A servomotor in a robot's forearm drives a shaft beside it by a toothed belt. The belt already hangs in place when the motor is pushed in along its axis, so it must slip on from the side. Distances are from the motor's face.

- Motor shaft: 24 mm, 40 long, with an 8 x 7 x 28 key from 6 to 34 and an M8 thread in its end.
- Belt: round-tooth, 5 mm pitch, 15 wide, 550 long, middle at 50.5.
- Driven pulley: 44 teeth, rimmed on both sides, 165 away, same speed.
- The chamber's far wall is at 68.
- Torque: 10.5 N·m, 26 at the peak, both ways, at up to 3,000 rpm.
- Must come off again with hand tools.
- 1,500 a year.

The belt runs beyond the shaft's end, so the toothed part has to hang out in front of a hub. Equal speed means 44 teeth, 68.9 across and 17 wide. There are no rims: the other pulley guides the belt, and this one must slide into it. In front of the teeth a short nose tapers from 63 to 52 across. It ends at 64, 4 short of the wall.

The hub is 44 across and reaches back to 11 from the motor. Its 24.02 bore slides over shaft and key. A web 7 thick lies against the shaft's end, and an M8 screw through it draws the pulley tight. The screw's head sits in a 14 mm recess inside the teeth, and undoing it frees the pulley.

The web closes the bore, so the keyway can't be broached through. It is slotted from the open end, and the tool runs out in a 32 mm groove just short of the web. The pulley is turned from C45, its teeth are milled, and it is blackened.

CAD program (CadQuery, mm):

```python
"""A4 motor pulley. Here z points back toward the motor, whose face lies at z = 61."""

import math
import cadquery as cq

CLEAR = {3: 3.4, 4: 4.5, 5: 5.5, 6: 6.6, 8: 9, 10: 11, 12: 13.5, 16: 17.5, 20: 22, 24: 26}
SLIDE_FIT = 0.02
WRIST_MOTOR = {"shaft": (24, 40), "key": (8, 7, 28)}  # IEC 60072 flange 165
X, Y, Z = cq.Vector(1, 0, 0), cq.Vector(0, 1, 0), cq.Vector(0, 0, 1)


def toward(angle, second=Y):
    """The unit vector at this angle from X toward a second axis."""
    return X * math.cos(math.radians(angle)) + second * math.sin(math.radians(angle))


PULLEY_TEETH = 44
BELT_PITCH = 5
PULLEY_R = PULLEY_TEETH * BELT_PITCH / (2 * math.pi)
PULLEY_OD, PULLEY_Z, RIM_D, RIM_SEAT = 2 * PULLEY_R - 1.14, (2, 19), 74, 63
BELT_GROOVE = (2.2, 1.6, 6, 0.48)  # ISO 13050 H5M: depth, root radius, flank angle, tip radius
EDGE = 0.4

PULLEY_WEB = 7  # a motor's pulley slides over the key, and a screw draws this web onto the shaft's end
MOTOR_BORE, MOTOR_KEYWAY = WRIST_MOTOR["shaft"][0] + SLIDE_FIT, (WRIST_MOTOR["key"][0], 15.3)


def belt_groove():
    """The +y half of the groove that lies on +x: the root's centre, the two ends of the flank, and the end of the tip's radius on the rim."""
    depth, root, flare, tip = BELT_GROOVE
    middle, along, across = X * (PULLEY_OD / 2 - depth + root), toward(flare), toward(flare + 90)
    start = middle + across * (root + tip)
    corner = start + along * (math.sqrt((PULLEY_OD / 2 - tip) ** 2 - start.dot(across) ** 2) - start.dot(along))
    return middle, middle + across * root, corner - across * tip, corner.normalized() * (PULLEY_OD / 2)


# the half section, as (r, z)
profile = [
    (26, -3),
    (RIM_SEAT / 2, PULLEY_Z[0]),
    (PULLEY_OD / 2 - EDGE, PULLEY_Z[0]),
    (PULLEY_OD / 2, PULLEY_Z[0] + EDGE),
    (PULLEY_OD / 2, PULLEY_Z[1] - EDGE),
    (PULLEY_OD / 2 - EDGE, PULLEY_Z[1]),
    (22, PULLEY_Z[1]),
    (22, 50 - EDGE),
    (22 - EDGE, 50),
    (MOTOR_BORE / 2 + EDGE, 50),
    (MOTOR_BORE / 2, 50 - EDGE),
    (MOTOR_BORE / 2, 14 + PULLEY_WEB),
    (CLEAR[8] / 2, 14 + PULLEY_WEB),
    (CLEAR[8] / 2, 14),
    (7, 14),
    (7, -3),
]
pulley = cq.Workplane("XZ").polyline(profile).close().revolve(360, (0, 0, 0), (0, 1, 0))

# the groove inside the bore, and the keyway that runs out of it
width, reach = MOTOR_KEYWAY
pulley = pulley.cut(cq.Workplane("XY", origin=(0, 0, 22)).circle(32 / 2).extrude(4))
pulley = pulley.cut(
    cq.Workplane("XY", origin=(0, 0, 25)).box(reach, width, 25, centered=(False, True, False))
)

# the belt's grooves
middle, low, high, rim = belt_groove()
flank = [
    cq.Edge.makeLine(low, high),
    cq.Edge.makeTangentArc(high, high - low, rim * 1.001),
    cq.Edge.makeLine(rim * 1.001, X * (RIM_D / 2)),
]
root = cq.Edge.makeThreePointArc(low, middle - X * BELT_GROOVE[1], cq.Vector(low.x, -low.y, 0))
outline = cq.Wire.assembleEdges([root, *flank, *[edge.mirror("XZ") for edge in flank]])
groove = cq.Solid.extrudeLinear(
    cq.Face.makeFromWires(outline), Z * (PULLEY_Z[1] - PULLEY_Z[0])
).moved(cq.Location((0, 0, PULLEY_Z[0])))
grooves = (
    cq.Workplane("XY")
    .polarArray(0, 0, 360, PULLEY_TEETH)
    .eachpoint(lambda place: groove.moved(place))
)

result = pulley.cut(grooves)
```
